- One of two forks on a hand trolley that tips and carries a 105 kg robot. Datum: the trolley's axle, a 20 mm bar 125 mm above the floor, robot upright.
- Robot: stands on a rail 25 mm wide. Its flat underside is 10 mm below the datum and runs from 52 to 392 mm ahead of it. Behind the rail, the robot's rim comes down to the same height, and ends 38 mm ahead of the datum. The fork slides under both from behind.
- A fence under the rail stands 7 mm outside the rail's middle line and reaches 18 mm down.
- Trolley: a sheet tray slopes up to the rear at 35 degrees, its underside 15 mm above the axle's middle, measured square to it. Over the fork, the tray begins 32 mm ahead of the axle along the slope. A 30 mm box tube lies under it, its front face 135 mm behind the axle along the slope.
- Load: 850 N down, 272 mm ahead of the axle.
- Wet floors, kerbs. 400 a year.

The load is upright and far out, so the fork is a plate on edge: 8 mm of S235, cut by laser, with no fold. On edge it also stays 3 mm clear of the fence.

It reaches 287 mm ahead of the axle. Its top is straight and carries the rail; the last 15 mm drop by 5 mm, so the tip slides under. The depth grows with the bending moment, from 16 mm near the tip to 37 mm. The highest stress comes just ahead of the tray: 850 N × 235 mm on 8 × 35 mm gives about 120 MPa, half of what the steel bears.

Behind that, the plate follows the tray's underside and butts against the box tube, and is welded to both. The axle passes through a 20.4 mm hole, which places the fork for welding. The edges are brushed by 0.3 mm, and the fork is zinc-plated with the trolley.

CAD program (OpenSCAD, mm):

```openscad
/* Fork, drawn flat in the trolley's side view: x to the rear, y up, the origin on the floor, 125 mm under the axle's middle.
The tray lies level here, so the robot, upright in the brief, is tipped back by 35 degrees. */

$fn = 96;

TILT = 35;              // of the robot on its trolley
TROLLEY_X = 372;        // the trolley's axle behind the robot's drive wheels, where the robot's x is 0
TROLLEY_R = 125;        // the radius of the trolley's wheels
RIM_LOW = 115;
TRAY_T = 3;
TRAY_TOP = 143;
AXLE_D = 20;
CROSS_X = 150;
CROSS_BOX = 30;
FORK_T = 8;
EDGE_BREAK = 0.3;       // brushed onto the cut edges of pieces that are too long to tumble
eps = 0.01;

top = TRAY_TOP - TRAY_T;
back = CROSS_X - CROSS_BOX / 2;

// Where a point of the upright robot's side view lies in the trolley's.
function on_trolley(x, z) = [
    (x - TROLLEY_X) * cos(TILT) + (z - TROLLEY_R) * sin(TILT),
    TROLLEY_R - (x - TROLLEY_X) * sin(TILT) + (z - TROLLEY_R) * cos(TILT)
];

// A convex plate with its top and bottom edges broken.
module plate(points) {
    hull() {
        translate([0, 0, EDGE_BREAK])
            linear_extrude(FORK_T - 2 * EDGE_BREAK)
                polygon(points);
        linear_extrude(FORK_T)
            offset(delta = -EDGE_BREAK)
                polygon(points);
    }
}

// The arm under the robot's rim; its upper edge runs on into the tray's support.
module arm() {
    plate([
        on_trolley(100, RIM_LOW),
        on_trolley(85, RIM_LOW - 5),
        on_trolley(85, RIM_LOW - 14),
        on_trolley(300, 78),
        [-30, 92],
        [20, 92],
        on_trolley(400, RIM_LOW)
    ]);
}

// The support under the tray; its front edge runs on through the inner corner into the arm.
module tray_support() {
    front = [-30, top];
    corner = on_trolley(337, RIM_LOW);
    plate([
        front + 5 * (corner - front),
        [-30, 92],
        [20, 92],
        [back, top - CROSS_BOX],
        [back, top],
        front
    ]);
}

difference() {
    union() {
        arm();
        tray_support();
    }
    // axle
    translate([0, TROLLEY_R, -eps])
        cylinder(d = AXLE_D + 0.4, h = FORK_T + 2 * eps);
}
```
